The rod carries 124 N of push and 104 N of pull from a 15 mm air piston to a slide's end plate, over 45 mm of stroke. Put the datum at the face where the piston's clamped collar bears on the rod, with plus toward the plate.

On the minus side the collar has a 4.1 mm bore, 7 long. After it comes the piston's blind M4 thread, from −7 to −13.6. On the plus side the rod runs in a 6 mm bronze bore and a 6 mm U-cup. With the rod retracted, the seal's outer end lies at 61.1. The rod ends at 68, in a 6 mm socket 1.5 deep, held by an M3 countersunk screw that enters it by 6.5.

Both threads are tightened with locker, so the rod must be held with a spanner. The seal is pushed on over the plate's end. Nearby switches sense a magnet. Quantity: 1,500 a year. Dry air, greased once.

A seal and a bronze bearing both run on this surface, so it must be smooth and rustproof, and it must not draw the magnet's field away from the switches. Stainless 303 suits, and turns well. Both ends are turned from quarter-inch bar and the running diameter is ground centreless to 5.96 mm, leaving 0.04 mm in the bearing.

The piston end steps down to an M4 spigot 12.5 long, which leaves a shoulder for the collar. Only its last 7 mm is threaded, and 5.5 mm of that engages. A pull of 104 N on the thread's 8.8 mm² is 12 N/mm².

The other end has an M3 thread 7.5 deep for the 6.5 mm of screw.

Two spanner flats, 5 across and 5.5 long, sit at this tip, because there they stay outside the seal when the rod is retracted. They end in 30 degree ramps, and the tip has the same lead-in, so the seal is not cut as it is pushed on.

The part in build123d (millimetres):

```python
"""Piston rod. From the shoulder that the collar bears on."""

import math
from build123d import *

LENGTH = 97  # body and table
GAP = 1  # between end plate and body, retracted
LEAD = 0.3  # lead-in chamfer
M3, M4, M5 = 3, 4, 5
PITCH = {M3: 0.5, M4: 0.7, M5: 0.8}
REAR_FACE = 13
ROD = 6
ROD_D = ROD - 0.04
RAMP_ANGLE = 30  # of the ramps on the rod, which its seal passes
RAMP = math.tan(math.radians(RAMP_ANGLE))
OVERTRAVEL = 1  # the outer stops land this far before the buffers
BUFFER_T = 1.5
PISTON_L = 10
MAGNET_ROOM = 3.25
COLLAR_T = 2.75
SPIGOT_L = 12.5
ROD_AF, ROD_FLATS = 5, 5.5
ROD_THREAD, ROD_DRILLED = 7.5, 9
PISTON_X = REAR_FACE + OVERTRAVEL + BUFFER_T
SHOULDER_X = PISTON_X + PISTON_L + MAGNET_ROOM + COLLAR_T
PLATE_X = LENGTH + GAP
BUSH_PILOT = 1.5
ROD_L = PLATE_X + BUSH_PILOT - SHOULDER_X


def core(d):
    """Tap drill of a coarse thread."""
    return d - PITCH[d]


def half_section(*points):
    """The (radius, z) outline of a round piece."""
    with BuildSketch(Plane.XZ) as section:
        with BuildLine():
            Polyline(*points, close=True)
        make_face()
    return section.sketch


r, tip, flat = ROD_D / 2, PITCH[M4] * 0.7, ROD_AF / 2
with BuildPart() as rod:
    revolve(half_section((0, -SPIGOT_L), (M4 / 2 - tip, -SPIGOT_L), (M4 / 2, tip - SPIGOT_L), (M4 / 2, 0), (r, 0),
                         (r, ROD_L - LEAD / RAMP), (r - LEAD, ROD_L), (0, ROD_L)), Axis.Z)
    with Locations((0, 0, ROD_L)):
        CounterBoreHole(core(M3) / 2, M3 / 2, ROD_THREAD, ROD_DRILLED)
    # Spanner flats; they end in ramps, so that the rod seal passes them unhurt
    with BuildSketch(Plane.XZ):
        with BuildLine():
            Polyline((flat, ROD_L), (flat, ROD_L - ROD_FLATS), (flat + 1, ROD_L - ROD_FLATS - 1 / RAMP), (flat + 1, ROD_L), close=True)
        make_face()
        mirror(about=Plane.YZ)
    extrude(amount=ROD, both=True, mode=Mode.SUBTRACT)

result = rod.part
```
